Design the tray that locates a robot's battery pack on the hull floor. One per robot, 60 a year.

Datum: middle of the pack, on the floor; x lengthways.
- The pack is 167 mm in x, 181 mm in y and 152 mm high, weighs 12.4 kg and drops in from above. A strap 38 mm wide and 1.2 mm thick runs under it along y.
- On its +x end, pole covers stand out from 51 mm above the floor upward.
- The hull's deck, 127 to 131 mm above the floor, has an edge 1 mm from the pack's +x end and one 1.5 mm from its -x end. They stop its upper half.
- Two stop bars, 110 x 10 mm, stand on the tray at y ±97 and hold the pack sideways. M4 screws come up through the floor into them at x ±45.
- Drive chains run at y ±102, from 25 mm above the floor upward. Keep anything that high 15 mm away.

The tray must hold the pack lengthways against 3 g.

A folded channel does this: a floor with a wall at each end in x. It is laser-cut from 2 mm 5052-H32, which folds to an inside radius of 2 mm without cracking.

The walls stand 171 mm apart. The 2 mm of play at each end equals the bend radius, so the square-ended pack sits flat on the floor when it stands in the middle. 1 mm off, one edge rides 0.3 mm up a bend and tilts the pack by 0.1°, which is harmless. They are 48 mm high and so pass under the pole covers. Each is 170 mm long and ends 17 mm short of the chains. At 3 g, 365 N at a wall's top edge bend it with 6 x 365 x 48 / (170 x 2²) = 155 MPa, below the sheet's yield of about 190. The walls alone don't keep the pack upright: its centre of mass lies 78 mm up, 30 above their top, and 365 N x 30 mm = 11 N m tips it against the 10 N m of its weight. The deck's edges stop that.

Low tabs reach out to y ±101.5 under the stop bars, whose screws clamp the tray to the hull. A slot 44 mm wide across the floor takes the strap, so that the pack doesn't rock on it.

The part in CadQuery (millimetres):

```python
"""Battery tray."""

import cadquery as cq


def grid(xs, ys):
    return [(x, y) for x in xs for y in ys]


def pair(half, middle=0):
    return middle + half, middle - half


CLEAR = {3: 3.4, 4: 4.5, 5: 5.5, 6: 6.6, 8: 9}
BATTERY = (167, 181, 76)
TRAY_T = 2
TRAY_HEIGHT = 48
WEBBING = 38
STOP_BAR, STOP_BAR_LENGTH, STOP_BAR_Y, STOP_BAR_SCREWS = 10, 110, 97, pair(45)
TRAY_HALF = 85  # its walls end 17 short of the rear chains' pins

BASE = (True, True, False)

half = BATTERY[0] / 2 + TRAY_T
inside = (
    cq.Workplane("XY", origin=(0, 0, TRAY_T))
    .box(2 * half, 2 * TRAY_HALF, TRAY_HEIGHT, centered=BASE)
    .edges("|Y and <Z")
    .fillet(TRAY_T)
)
tabs = cq.Workplane("XY").rect(STOP_BAR_LENGTH, 2 * (STOP_BAR_Y + STOP_BAR / 2 - 0.5)).extrude(TRAY_T)
strap = cq.Workplane("XY").rect(WEBBING + 6, BATTERY[1] + 4).extrude(TRAY_T)
screws = (
    cq.Workplane("XY")
    .pushPoints(grid(STOP_BAR_SCREWS, pair(STOP_BAR_Y)))
    .circle(CLEAR[4] / 2)
    .extrude(TRAY_T)
)

tray = (
    cq.Workplane("XY")
    .box(2 * (half + TRAY_T), 2 * TRAY_HALF, TRAY_HEIGHT, centered=BASE)
    .edges("|Y and <Z")
    .fillet(2 * TRAY_T)
    .cut(inside)
    .union(tabs)  # tabs under the stops
    .cut(strap)  # the pack's strap lies here
    .cut(screws)
)

result = tray
```
